This cover is the deck and carrying handle of a pool robot, used in sun and pool water, 20,000 a year. The hand pulls up with 200 N at y = 190 (x left, y aft from the robot's centre, z from the tips of the tracks' ribs). It screws to the rear shell from below at x = ±137, y = 96, z = 168 and x = ±113, y = 156, z = 194. The lid turns on 5 mm pins at y = 72, z = 220; its lugs, at x = ±96, must stop at 74°, and its spring bears under the deck with 0.7 N m. A lid button, 25 x 30 mm with 5 mm stroke, and its 10.4 mm catch stem work at (96, 120). An M16 cable gland with a 24 mm nut stands at (-95, 102). A 73 mm outlet grille at (0, 85) screws up at x = ±45, a vent strip at (±52, 49) and a rear trim at (±52, 131).

One ASA moulding does it all, so the 200 N meet no joint between the handle's bar and its four screws. Walls are 3 mm.

The handle is a channel open below, about 26 x 18 mm, over a 153 mm hand opening. Simply supported, it sees 200 x 153/4 = 7,650 N mm; with a second moment of about 5,000 mm⁴ that is some 18 MPa, well below ASA's strength. The fingers lift on the channel's two 3 mm walls. Square edges there, and ribs that ended level with them, would cut into a hand at 200 N. So the walls' lower edges are rounded by 1 mm over the middle 120 mm, where a hand some 100 mm broad lies, and the four ribs end at least 3 mm above them. The edges stay square for 16 mm beside each arm, clear of a hand in the middle. The pull lies behind the rear screws, which take 200 x 94/60/2 = 157 N each, in 9 mm bosses.

Hinge ribs at x = ±57 and ±89.6 carry each pin at two points, and the lid's lugs turn on its outer end. Ribs under the deck lead hinge and stop loads to the handle's arms. Ledges on the deck's sides meet the lugs flat at 74°.

The button's well continues as a long guide for the catch stem. A hexagon pocket holds the gland's nut while the gland is turned from above. Two slides core the hinge holes; all else draws upright.

The part in build123d (millimetres):

```python
"""Handle cover. The deck, the handle and its arms."""

import math
from functools import cache
from build123d import *

WALL = 3
DRAFT = 0.6
SEAM = 0.5  # gap between two covers
FAR = 300  # reach of a cutting body
BOSS = 9
PILOT = 3.3
SMALL_BOSS = 6.5
SMALL_PILOT = 2.3
PUMP_Y = 85
TAIL_FRONT, TAIL_WAIST, TAIL_CREASE = 60, 110, 156
TAIL = [(90, 157, 155, 148, 136, 217, 228), (125, 157, 154.5, 146.5, 128, 208, 222), (150, 156.5, 153.5, 144.5, 122, 198, 214), (168, 155, 152, 141, 117, 192, 211), (187, 147, 144.5, 135, 113, 188.5, 209.5),
        (202, 138, 136, 127, 109, 186.5, 208.5), (215, 128, 126.5, 119.5, 104, 185.5, 207.5), (228, 116.5, 116, 111, 96, 183.5, 206), (240, 103, 103, 100, 86, 178, 201), (252, 87, 87, 86, 74, 169, 191)]
WAIST = {150: (122.5, 197.5, 214), 168: (119, 189.5, 210.5), 187: (117.5, 182, 202), 202: (115.5, 177, 192), 215: (111.5, 174, 186), 228: (104, 171, 182), 240: (94, 168, 179), 252: (81, 164, 175)}
ROOF = [(50, 239.5, 17), (80, 240, 17), (125, 241.5, 17), (165, 246, 17), (188, 247, 17), (215, 244, 17)]
DECK = [(25, 236, 16), (60, 238, 16), (90, 238.4, 16), (120, 236.8, 15), (150, 233, 13)]
SIDE_SEAM_Y = 81
COVER_FRONT = 82.5
ARCH_Z = 229
TAIL_SEAM_Z, TAIL_SEAM = 168, [(108, 168), (160, 190), (214, 238)]
DECK_X = 91.8
DECK_FRONT = 39
DECK_REAR = 142
HAND_HOLE = (76.5, 175.5, 15)  # half width, y of the bar's front, corner radius
GRIP = 120  # the middle of the bar, where its lower edges are rounded for the fingers
GILL = (115, 139, 112)
GRILLE_R = 36.5
GRILLE_Z = 222
GRILLE_EAR = 45
GLAND_AT, BUTTON_AT, PAD_Z = (-95, 102), (96, 120), 237
BUTTON = (25, 30, 10.5)  # width, length, corner radius
NUT_AF = 24
HINGE_Y = 72
HINGE_Z = 220
HINGE_RIBS = (57, 89.6)
LID_OPEN = 74
PIN_HOLE = 5.2
PIN_X = 55.5
LUG_FRONT = 64
TAIL_TIP = 172
HOOK_H = 4
STROKE = 5
WELL_Z = 227
CATCH_Z = TAIL_TIP - 0.5
STEM_D = 10.4
DECK_RIB_X = 77.5
STOP_AT, STOP_X, STOP_T = (189, 197), 98.5, 4.6  # the heights on the lug that meet the lid's stop, the stop's reach and thickness
WIRE = 2
COIL_R = 6
COIL_X = 60
LEG = 16
GUIDE_Y, GUIDE_L = -11.5, 11.5  # the rib that keeps the catch in line
COVER_SCREWS = [(s * x, y, z) for s in (1, -1) for x, y, z in ((137, 96, TAIL_SEAM_Z), (113, 156, 194))]
STRIP_SCREWS, STRIP_Z = [(-52, 49), (52, 49)], 216
INSERT_SCREWS, INSERT_Z = [(-52, 131), (52, 131)], 214
TAB_T = 2.5
SIDES = (1, -1)  # left, right
CUT, KEEP = Mode.SUBTRACT, Mode.INTERSECT


def lean(length, degrees=DRAFT):
    return length * math.tan(math.radians(degrees))


def polar(r, degrees, at=(0, 0)):
    return at[0] + r * math.cos(math.radians(degrees)), at[1] + r * math.sin(math.radians(degrees))


def post(d, z0, z1, at=(0, 0), draft=DRAFT):
    """A round body, d across at z0, that narrows toward z1 (a negative draft widens it)."""
    plane, h = Plane((*at, z0), x_dir=(1, 0, 0), z_dir=(0, 0, z1 - z0)), abs(z1 - z0)
    return Solid.make_cone(d / 2, d / 2 - lean(h, draft), h, plane) if draft else Solid.make_cylinder(d / 2, h, plane)


def hole(d, z0, z1, at=(0, 0)):
    return post(d, z0, z1, at, 0)


def pilot(d, mouth, floor, at=(0, 0)):
    """A cored hole that a tapping screw or a peg grips in."""
    return post(d + 0.1, mouth, floor, at)


def turned(profile):
    """A body of revolution about z from (radius, z) corners."""
    return Solid.revolve(Face(Wire.make_polygon([(r, 0, z) for r, z in profile])), 360, Axis.Z)


def outline(points, radius=0):
    face = Face(Wire.make_polygon([(x, y, 0) for x, y in points]))
    return face.fillet_2d(radius, face.vertices()) if radius else face


def oblong(length, width, radius, at=(0, 0)):
    return outline([(at[0] + s * length / 2, at[1] + t * width / 2) for s, t in ((1, 1), (-1, 1), (-1, -1), (1, -1))], radius)


def prism(face, z0, z1):
    return Solid.extrude(Pos(0, 0, z0) * face, (0, 0, z1 - z0))


def between(low, z0, high, z1):
    """A ruled body from one outline to another."""
    return Solid.make_loft([Pos(0, 0, z0) * low.outer_wire(), Pos(0, 0, z1) * high.outer_wire()], ruled=True)


def pad(length, width, radius, z0, z1, at=(0, 0), draft=DRAFT):
    """A rounded block, length x width at z0, that narrows toward z1 (a negative draft widens it)."""
    less = lean(abs(z1 - z0), draft)
    return between(oblong(length, width, radius, at), z0, oblong(length - 2 * less, width - 2 * less, radius and max(radius - less, 0.3), at), z1)


def along_x(shape):
    """Lays a body drawn with (x, y, z) = (y, z, x) of the robot."""
    return Plane.YZ.location * shape


def along_y(shape):
    """Lays a body drawn with (x, y, z) = (x, z, -y) of the robot."""
    return Plane.XZ.location * shape


def path(*spans):
    """A face from a start point and spans: a point ends a line, a pair of points an arc through the first."""
    edges, here = [], spans[0]
    for span in (*spans[1:], spans[0]):
        curved = isinstance(span[0], tuple)
        end = span[1] if curved else span
        if math.dist(here, end) > 1e-6:
            edges.append(Edge.make_three_point_arc(here, *span) if curved else Edge.make_line(here, end))
        here = end
    return Face(Wire(edges))


def common(bodies, room):
    """What lies of the bodies in a room."""
    return list((Part() + bodies).intersect(room).solids())


def moved_in(points, depths):
    """A clockwise chain of corners, moved inward."""
    points, out = [Vector(p) for p in points], []
    for k, p in enumerate(points):
        ways = [(b - a).normalized() for a, b in zip(points[max(k - 1, 0):k + 1], points[max(k, 1):k + 2])]
        first, last = (Vector(w.Y, -w.X) for w in (ways[0], ways[-1]))
        p += (first + last) * ((depths[k] if isinstance(depths, list) else depths) / (1 + first.dot(last)))
        out.append((p.X, p.Y))
    return out


def arch(half, inset=0):
    """The corners of a symmetric outline, given from its top outward and down, moved in by inset."""
    return moved_in([(-x, y) for x, y in reversed(half) if x] + list(half), inset)


def eased(rows, count):
    """Rows at even steps, on curves that pass through the given ones without overshoot."""
    rates = [[(v - u) / (b[0] - a[0]) for u, v in zip(a, b)] for a, b in zip(rows, rows[1:])]
    slopes = [rates[0], *([2 * p * q / (p + q) if p * q > 0 else 0 for p, q in zip(a, b)] for a, b in zip(rates, rates[1:])), rates[-1]]
    out = []
    for i in range(count):
        s = rows[0][0] + (rows[-1][0] - rows[0][0]) * i / (count - 1)
        k = max(j for j in range(len(rates)) if rows[j][0] <= s)
        h = rows[k + 1][0] - rows[k][0]
        t = (s - rows[k][0]) / h
        out.append([(1 + 2 * t) * (1 - t) ** 2 * a + t * (1 - t) ** 2 * h * p + t * t * (3 - 2 * t) * b + t * t * (t - 1) * h * q for a, b, p, q in zip(rows[k], rows[k + 1], slopes[k], slopes[k + 1])])
    return out


def bulged(a, b, bulge=0):
    """The middle of a span that stands out from its chord."""
    k = bulge / math.dist(a, b)
    return (a[0] + b[0]) / 2 - k * (b[1] - a[1]), (a[1] + b[1]) / 2 + k * (b[0] - a[0])


def flowing(rows, count, half_section, inset, upright=False):
    """A loft along y (upright: along z). A half section runs from the crown outward, corners and span middles in turn."""
    rows = eased(rows, count)
    chains = [arch(half_section(*row[1:])) for row in rows]
    wires = []
    for k, (row, chain) in enumerate(zip(rows, chains)):
        a, b = max(k - 1, 0), min(k + 1, count - 1)
        normals = [(Vector(q) - Vector(p)).normalized() for p, q in zip(chain, moved_in(chain, 1))]
        slopes = [n.dot(Vector(q) - Vector(p)) / (rows[b][0] - rows[a][0]) for n, p, q in zip(normals, chains[a], chains[b])]
        points = [Vector(u, v, row[0]) if upright else Vector(u, row[0], v) for u, v in moved_in(chain, [inset * math.hypot(1, s) for s in slopes])]
        for i in (0, -1):
            points[i] = Vector(points[i].X, chain[i][1], row[0]) if upright else Vector(points[i].X, row[0], chain[i][1])
        spans = [Edge.make_bezier(p, m * 2 - (p + q) / 2, q) for p, m, q in zip(points[::2], points[1::2], points[2::2])]
        wires.append(Wire([*spans, Edge.make_line(points[-1], points[0])]))
    return Solid.make_loft(wires)


@cache
def tail(inset, waisted=False):
    """The steep walls of the stern."""
    def half(front, waist, crease, corner_x, corner_y, middle):
        corner, side = (corner_x, corner_y), (crease, TAIL_CREASE)
        return [(0, middle), corner, bulged(corner, side, 2.5), side, (waist, TAIL_WAIST), (front, TAIL_FRONT)]
    return flowing([(*row[:4], *WAIST[row[0]]) if waisted and row[0] in WAIST else row for row in TAIL], 14, half, inset, upright=True)


def crowned(rows, inset):
    return flowing(rows, 9, lambda z, fall: [(0, z), (165, z - fall * 1.5), (165, 170), (165, 140)], inset)


def gills(start):
    x0, x1, end = GILL
    return [prism(outline([(s * x0, start), (s * x1, start + 3), (s * x1, end - 5), (s * x0, end)], 2), 180, FAR) for s in (1, -1)]


def under_tail_seam(lift):
    start, middle, end = [(y, z + lift) for y, z in TAIL_SEAM]
    return along_x(prism(path((-FAR, 0), (-FAR, start[1]), start, (middle, end), (FAR, end[1]), (FAR, 0)), -FAR, FAR))


def under_handle():
    """The arch beneath the deck and the handle."""
    return along_y(prism(path((-100, 0), (-96.5, 212), ((0, ARCH_Z), (96.5, 212)), (100, 0)), -FAR, FAR))


def hand_hole(inset):
    """The opening between the handle's arms, from the deck's sides back to the bar."""
    def plan(grow):
        k, (x, y, r) = inset + grow, HAND_HOLE
        corner = lambda s, a: (s * polar(r + k, a, (x - r, y - r - 4))[0], polar(r + k, a, (x - r, y - r - 4))[1])
        side = lambda s: [(s * (x + k), 112 + k / 4), (s * (88 + k), 88 + k / 4), (s * (88 + k), 40)]
        return path(*side(-1)[::-1], corner(-1, 0), (corner(-1, 41), corner(-1, 82)), ((0, y + k), corner(1, 82)), (corner(1, 41), corner(1, 0)), *side(1))
    return between(plan(0), 205, plan(2), 262)


def finger_room():
    """The air round the middle of the handle's bar. It clears the walls by 0.05, and rounds their lower edges by 1."""
    bar = lambda inset: (tail(inset) & crowned(ROOF, inset)) - hand_hole(inset)
    room = lambda length, top: prism(oblong(length, 50, 0, (0, 190)), 210, top)
    with BuildPart() as grip:
        add(bar(-0.05))
        add(room(GRIP + 4, FAR), mode=KEEP)
        add([bar(WALL + 0.05), Pos(0, 0, 0.05) * under_handle()], mode=CUT)
        fillet([edge for edge in grip.edges() if edge.center().Z < ARCH_Z + 1 and abs(edge.center().X) < GRIP / 2], 1)
    return room(GRIP, ARCH_Z + 2) - grip.part


def deck_plan(inset, z0=205, z1=250):
    def plan(k):
        x, front, rear = DECK_X - k, DECK_FRONT + k, DECK_REAR - k
        return path((-x, front + 0.5), ((0, front), (x, front + 0.5)), (x, rear - 5), ((0, rear), (-x, rear - 5)))
    return between(plan(inset), z0, plan(inset + lean(z1 - z0)), z1)


@cache
def handle_body(inset):
    """Handle, arms, deck and the two pads as one body."""
    front = [(SIDE_SEAM_Y - 1.6, 0), (SIDE_SEAM_Y + 0.6, 195), (COVER_FRONT, 212), (COVER_FRONT + 1, FAR)]
    with BuildPart() as body:
        add(tail(inset))
        add(crowned(ROOF, inset), mode=KEEP)
        add([hand_hole(inset), along_x(prism(outline([(0, 0), *((y - inset, z) for y, z in front), (0, FAR)]), -FAR, FAR))], mode=CUT)
        add([crowned(DECK, inset) & deck_plan(inset), post(34 - 2 * inset, PAD_Z - inset, 205, GLAND_AT, -1), pad(34 - 2 * inset, 39 - 2 * inset, 15 - inset, PAD_Z - inset, 205, BUTTON_AT, -1)])
    return body.part


def stop_line():
    """Where the lug's front edge lies when the lid is open, as (y, z) from front to rear."""
    edge = [(LUG_FRONT - lean(z - TAIL_TIP - HOOK_H), z) for z in STOP_AT]
    swung = [Vector(y - HINGE_Y, z - HINGE_Z).rotate(Axis.Z, -LID_OPEN) for y, z in edge]
    return [(HINGE_Y + p.X, HINGE_Z + p.Y) for p in swung]


def hinge_rib(x):
    rib = path((HINGE_Y - 9, 240), (HINGE_Y - 6.5, HINGE_Z), ((HINGE_Y, HINGE_Z - 6.5), (HINGE_Y + 6.5, HINGE_Z)), (HINGE_Y + 9, 240))
    return along_x(prism(rib, x - 3, x + 3)) & pad(3.2, 40, 0, 240, 205, (x, HINGE_Y))


def lid_stop(side):
    """A ledge on the deck's side wall; the lug of the open lid lies flat under it."""
    front, rear = stop_line()
    return along_x(prism(outline([front, rear, (rear[0] - 0.1, rear[1] + STOP_T), (front[0] + 0.1, front[1] + STOP_T)]), side * (DECK_X - 1.5), side * STOP_X))


def deck_ribs():
    """They carry the deck's side walls, and with them the lid's hinge and stops, past the gland and the button to the handle's arms."""
    wall, knee, rear = DECK_X - WALL / 2, COVER_FRONT + 1.5, DECK_REAR - 5
    along = [(-DECK_RIB_X, DECK_FRONT + 2, rear), (DECK_RIB_X, knee - 1, rear), (wall, knee, BUTTON_AT[1] - 2)]
    across = [(s * (DECK_RIB_X + wall) / 2, y) for s, y in ((1, knee), (-1, knee), (1, BUTTON_AT[1]))]
    return ([pad(2.5, y1 - y0, 0, 238, INSERT_Z + SEAM, (x, (y0 + y1) / 2)) for x, y0, y1 in along]
            + [pad(wall - DECK_RIB_X + 1, 2.5, 0, 238, INSERT_Z + 1, at) for at in across])


def hexagon(across, z0, z1, draft=DRAFT):
    face = lambda af: outline([polar(af / math.sqrt(3), 60 * k) for k in range(6)])
    return between(face(across), z0, face(across - 2 * lean(abs(z1 - z0), draft)), z1)


seats = [((s * GRILLE_EAR, PUMP_Y), GRILLE_Z + TAB_T) for s in SIDES] + [(at, STRIP_Z + TAB_T) for at in STRIP_SCREWS] + [(at, INSERT_Z) for at in INSERT_SCREWS]
under_deck = [pad(146, 2.6, 0, 238, INSERT_Z + SEAM, (0, DECK_REAR - 4.4)), pad(6, 3, 0, 240, HINGE_Z + COIL_R + WIRE / 2, (COIL_X + 1, HINGE_Y + LEG + 3)),
              *(post(SMALL_BOSS, z, 245, at, -DRAFT) for at, z in seats), *(hinge_rib(s * x) for s in SIDES for x in HINGE_RIBS)]
with BuildPart() as cover:
    add(handle_body(0))
    add([handle_body(WALL), *(cutter - tail(1.2) for cutter in gills(TAIL_FRONT + 2))], mode=CUT)
    add(common([pad(1.8, 34, 0, 250, ARCH_Z + 3, (x, 191.5)) for x in (-45, -15, 15, 45)], handle_body(1.5)))  # ribs in the bar, which end above its walls' edges, clear of the fingers
    add([under_tail_seam(0), under_handle()], mode=CUT)
    add(finger_room(), mode=CUT)
    add(common(under_deck, crowned(DECK, 1.5)) + common(deck_ribs(), handle_body(1.5)) + common([post(BOSS, z, 245, (x, y), -DRAFT) for x, y, z in COVER_SCREWS], tail(1.5))
        + [pad(30.4, 35.4, 13, PAD_Z - 1, WELL_Z - 2.5, BUTTON_AT, 1), post(14.5, WELL_Z - 1, CATCH_Z, BUTTON_AT),
           pad(3.2, GUIDE_L, 0, WELL_Z - 1, CATCH_Z - STROKE - 3, (BUTTON_AT[0], BUTTON_AT[1] + GUIDE_Y)),
           post(32, PAD_Z - 1.5, PAD_Z - 9, GLAND_AT), *(lid_stop(s) for s in SIDES)])
    add([pilot(SMALL_PILOT, z, 230.6 if at in INSERT_SCREWS else 232.6, at) for at, z in seats] + [pilot(PILOT, z, z + 26, (x, y)) for x, y, z in COVER_SCREWS]
        + [along_x(hole(PIN_HOLE, s * (PIN_X - 1), s * (DECK_X + 1), (HINGE_Y, HINGE_Z))) for s in SIDES]
        + [Pos(*GLAND_AT) * hexagon(NUT_AF + 0.4, PAD_Z - 10, PAD_Z - WALL)]  # holds the lock nut while the gland is turned from above
        + [pad(BUTTON[0] + 1.2, BUTTON[1] + 1.2, BUTTON[2] + 0.6, WELL_Z, PAD_Z + 8, BUTTON_AT, -1), post(STEM_D + 0.3, CATCH_Z, WELL_Z + 1, BUTTON_AT), hole(16.4, 228, 245, GLAND_AT)]  # M16 x 1.5 gland
        + [Pos(0, PUMP_Y, 0) * turned([(0, 230), (GRILLE_R + 0.1, 230), (GRILLE_R + 0.2, 236.2), (GRILLE_R + 6, 240), (0, 240)])], mode=CUT)

result = cover.part
```
